A closed motor is cooled by air that this fan takes in from behind and throws outwards into a cover, which leads it on. The datum is the fan's front face, in mm backwards.
- It sits on an aluminium bush, 14 outside and 12.5 long, which drives it by a knurl.
- A fixed shield lies 2 ahead of the datum.
- Cover: a shallow dome, its inside at 24 on the axis and 21.4 at radius 30. Air enters through a grille out to radius 22. The side walls are at least 36 from the axis, and two screw wells at least 33.
- A washer 15 across and a screw head fill the middle from 12.5 to 19.5, and must be reached from behind.
- 12,000 rpm in either direction, in dusty air at 40 °C.
- 1,500 a year, at low cost.

Since it turns both ways, the blades are straight and radial. Nine of them, 1.6 thick at the foot, stand on a disc 62 across and 2 thick, and span 60.

There is no second plate behind the blades. The blades' edges follow the cover's dome 1.2 mm away, so the dome does that work and the mould needs no slides. Under the grille the edges fall away at 45° to the hub. This opens an eye for the air and leaves the screw in reach.

PA6-GF30 is moulded straight on to the bush. At the rim's 39 m/s the stress is about 1,360 × 39² = 2 MPa, small for this material. The blades meet the disc with a 0.8 radius and the hub with 1.0, because sharp corners would crack first. Disc, hub and blades have draft.

The hub is 19 across and 10 long, which leaves 2.5 mm of wall round the bush.

CAD program (build123d, mm):

```python
"""Fan."""

from build123d import *

WIDTH = 82
LENGTH = 137
FAN_Z = 147
FAN_D, FAN_HUB, FAN_HUB_L, FAN_T, BLADES, BLADE_T, BLADE_GAP = 62, 19, 10, 2, 9, 1.6, 1.2
BLADE_D, EYE_D, HUB_BLEND, ROOT_R = FAN_D - 2, FAN_HUB + 2, 1, BLADE_T / 2  # blades, hub and disc meet in round corners
BUSH_D = 14
COVER_L = 36
DOME_R = 175
DRAFT = 1
COVER_T = 2
UP = (Align.CENTER, Align.CENTER, Align.MIN)
CUT = Mode.SUBTRACT


def rims(piece, *places):
    """The round edges about the axis at each (diameter, z)."""
    return [e for e in piece.edges().filter_by(GeomType.CIRCLE) for d, z in places
            if abs(2 * e.radius - d) < 0.1 and (e.arc_center - Vector(0, 0, z)).length < 0.1]


def dome(inset):
    with BuildPart() as cap:
        with BuildSketch(Plane.XZ):
            with Locations((0, COVER_L - DOME_R)):
                Circle(DOME_R - inset)
            Rectangle(WIDTH, DOME_R, align=Align.MIN, mode=Mode.INTERSECT)
        revolve(axis=Axis.Z)
    return cap.part


high = LENGTH + COVER_L - FAN_Z
with BuildPart() as fan:
    for d, length in ((FAN_D, FAN_T), (FAN_HUB, high)):
        with BuildSketch():
            Circle(d / 2)
        extrude(amount=length, taper=DRAFT)
    with BuildSketch(Plane.XY.offset(FAN_T)), PolarLocations(BLADE_D / 2, BLADES):
        Rectangle((BLADE_D - BUSH_D) / 2, BLADE_T, align=(Align.MAX, Align.CENTER))
    extrude(amount=high - FAN_T, taper=DRAFT / 2)
    fillet([e for e in fan.edges().filter_by_position(Axis.Z, FAN_T + 1, high - 1) if e.is_interior], HUB_BLEND)
    fillet(fan.faces().filter_by(Plane.XY).sort_by(Axis.Z)[1].inner_wires().edges(), ROOT_R)
    add(Pos(Z=LENGTH - FAN_Z) * dome(COVER_T + BLADE_GAP), mode=Mode.INTERSECT)
    with Locations((0, 0, FAN_HUB_L)):  # the eye, under the grille
        Cone(EYE_D / 2, EYE_D / 2 + high, high, align=UP, mode=CUT)
    fillet(rims(fan, (EYE_D, FAN_HUB_L)), HUB_BLEND)
    Hole(BUSH_D / 2)

result = fan.part
```
